The wall of a light-tight camera cabin has removable sheet panels. This part stands between two of them and gives both an edge to close on. Datum: its middle, at the wall's outer face.

What it must suit:
- The panel openings begin 68 mm to either side and reach 948 mm up and down.
- Each panel is 2 mm thick and rests on foam that is squeezed to 3.5 mm. Eight 4.8 mm tapping screws hold each edge, 23 mm inside the opening, at 240 mm pitch.
- Screw heads, 4 mm high, must stay behind the outer face.
- A bar 120 wide and 20 thick stands behind the part over its whole height and carries the cabin's weight.
- No light may pass, and the inside mustn't reflect.
- Rain, dust and vibration from field work.

We need eight a year.

The bar carries the weight, so this post only has to form two straight sealing edges. Bent 3 mm sheet in 5052-H32 does that: it bends without cracking, welds well, and holds a tapping screw in a 3.8 mm pilot hole.

The section is a hat. Its face is 136 mm wide, and on each side a step 20 mm deep leads to a rebate 40 mm wide. Foam, panel and screw head together take 9.5 mm, so the heads stay more than 10 mm behind the face. The 40 mm width leaves metal on both sides of the screws.

The depth also suits the bar. Inside, the hat is 130 mm wide, so the 120 mm bar slips in clear of the bends, and its back ends flush with the back of the rebates.

The post is 1,896 mm long. Its sixteen pilot holes are drilled from the panels after welding, and the inside is painted matt black.

CAD program (CadQuery, mm):

```python
"""Front post."""

import cadquery as cq

TAPPING_PILOT = 3.8
OPENING_H = 948
SHELL_T, RECESS, REBATE = 3, 20, 40
POST_W = 136
PANEL_SCREW_EDGE = 23
PANEL_SCREWS, PANEL_SCREW_PITCH = 8, 240


def hat_post():
    """A post with a rebate on either side; its face lies at y = 0."""
    half = [(POST_W / 2, 0), (POST_W / 2, RECESS), (POST_W / 2 + REBATE, RECESS)]
    half_back = [
        (POST_W / 2 + REBATE, RECESS + SHELL_T),
        (POST_W / 2 - SHELL_T, RECESS + SHELL_T),
        (POST_W / 2 - SHELL_T, SHELL_T),
    ]
    right = half + half_back
    left = [(-x, y) for x, y in right[::-1]]

    def at_bend(edge):
        return abs(edge.Center().x) < POST_W / 2 + REBATE / 2

    def inside_bend(edge):
        return at_bend(edge) and SHELL_T / 2 < edge.Center().y < RECESS + SHELL_T / 2

    def outside_bend(edge):
        return at_bend(edge) and not inside_bend(edge)

    return (
        cq.Workplane("XY")
        .polyline(right + left)
        .close()
        .extrude(OPENING_H, both=True)
        .edges("|Z")
        .filter(inside_bend)
        .fillet(SHELL_T)
        .edges("|Z")
        .filter(outside_bend)
        .fillet(2 * SHELL_T)
        .copyWorkplane(cq.Workplane("XZ"))
        .rarray(POST_W + 2 * PANEL_SCREW_EDGE, PANEL_SCREW_PITCH, 2, PANEL_SCREWS)
        .hole(TAPPING_PILOT)
    )


result = hat_post()
```
